A camera stands on a thin mast above the deck of a robot car. We need the fitting that joins the mast to the deck, and the same fitting upside down under the camera's bracket. That makes 4,000 a year.

The mast is a 6 mm round rod, 100 mm long. Each end has a flat 9 mm long that leaves 5.5 mm across, and both flats face the car's right. The outer faces of the two fittings must end up 105 mm apart without measuring.

Deck and bracket each have four 3.4 mm holes on a 16 mm circle round the mast, at front, rear, left and right. They take M3 screws. On your side lie button heads at the deck, 5.7 mm across and 1.65 mm high, and nuts at the bracket, 5.5 mm across flats and 2.4 mm high. The screws in these nuts end 6.5 mm from your outer face.

Pupils will lift the 1.2 kg car by the mast. Allow 14 N straight pull and 0.85 N m of bending. The rod must come out again with hand tools, and the camera must not turn.

Everything but the screw holes is round, so the fitting is turned from free-cutting steel, drilled and tapped in a jig, and nickel plated.

The height comes from a stop. The 6.1 mm bore ends on a floor 2.5 mm above the outer face, so two fittings and the rod make 105 mm. A 4 mm hole runs through the floor.

The base is 22 mm across and 2 mm thick, with four 3.2 mm holes. The hub is 10 mm across, which leaves the button heads 0.15 mm of room beside it and gives a wall of 1.95 mm, nearly four M3 threads.

Two M3 holes face each other across the hub, 8.5 mm up. One screw bears on the rod's flat and sets the heading, the other clamps from behind. At that height they pass above the heads and nuts. The screw ends at the bracket set the height: they reach 6.5 mm, and so would the underside of an M3 screw 8 mm up, with no room to go in over them. At 8.5 mm it clears them by 0.5 mm. The hub is 12 mm high, so 9.5 mm of rod is held. The bending then presses on the bore with about 0.85 N m / 9.5 mm = 89 N.

CAD program (build123d, mm):

```python
"""Mast flange."""

from build123d import *

M3 = 3
M3_CLOSE = 3.2
LEAD_IN = 0.3
MAST_D = 6
MAST_OVER_FLAT = 5.5
FLANGE_D, FLANGE_T, FLANGE_HUB_D, FLANGE_H, FLANGE_BORE, FLANGE_PCD = 22, 2, 10, 12, 6.1, 16  # the hub leaves each screw four threads
FLANGE_FLOOR, FLANGE_DRAIN_D = 2.5, 4  # the rod stops on the bore's floor
FLANGE_SCREW_Z = 8.5  # the screws go in over the ends of the bracket's screws, which reach 6.5
FLANGE_SCREWS = {90: MAST_OVER_FLAT - MAST_D / 2, 270: MAST_D / 2}  # each screw's angle, and the radius at which it meets the rod
FLANGE_HOLES = [(FLANGE_PCD / 2, 0), (0, FLANGE_PCD / 2), (-FLANGE_PCD / 2, 0), (0, -FLANGE_PCD / 2)]
UP = (Align.CENTER, Align.CENTER, Align.MIN)


def turned(*points):
    """A profile of (radius, height), ready to revolve about z."""
    with BuildSketch(Plane.XZ) as sketch:
        with BuildLine():
            Polyline(*points, close=True)
        make_face()
    return sketch.sketch


bore, hub, drain = FLANGE_BORE / 2, FLANGE_HUB_D / 2, FLANGE_DRAIN_D / 2
with BuildPart() as flange:
    revolve(turned((drain, 0), (FLANGE_D / 2, 0), (FLANGE_D / 2, FLANGE_T), (hub, FLANGE_T), (hub, FLANGE_H - LEAD_IN), (hub - LEAD_IN, FLANGE_H),
                   (bore + LEAD_IN, FLANGE_H), (bore, FLANGE_H - LEAD_IN), (bore, FLANGE_FLOOR), (drain, FLANGE_FLOOR)), axis=Axis.Z)
    with Locations(*FLANGE_HOLES):
        Cylinder(M3_CLOSE / 2, FLANGE_T, align=UP, mode=Mode.SUBTRACT)
    with Locations(*[Pos(0, 0, FLANGE_SCREW_Z) * Rot(0, 0, a) * Rot(0, 90, 0) for a in FLANGE_SCREWS]):
        Cylinder(M3 / 2, FLANGE_HUB_D, align=UP, mode=Mode.SUBTRACT)

result = flange.part
```
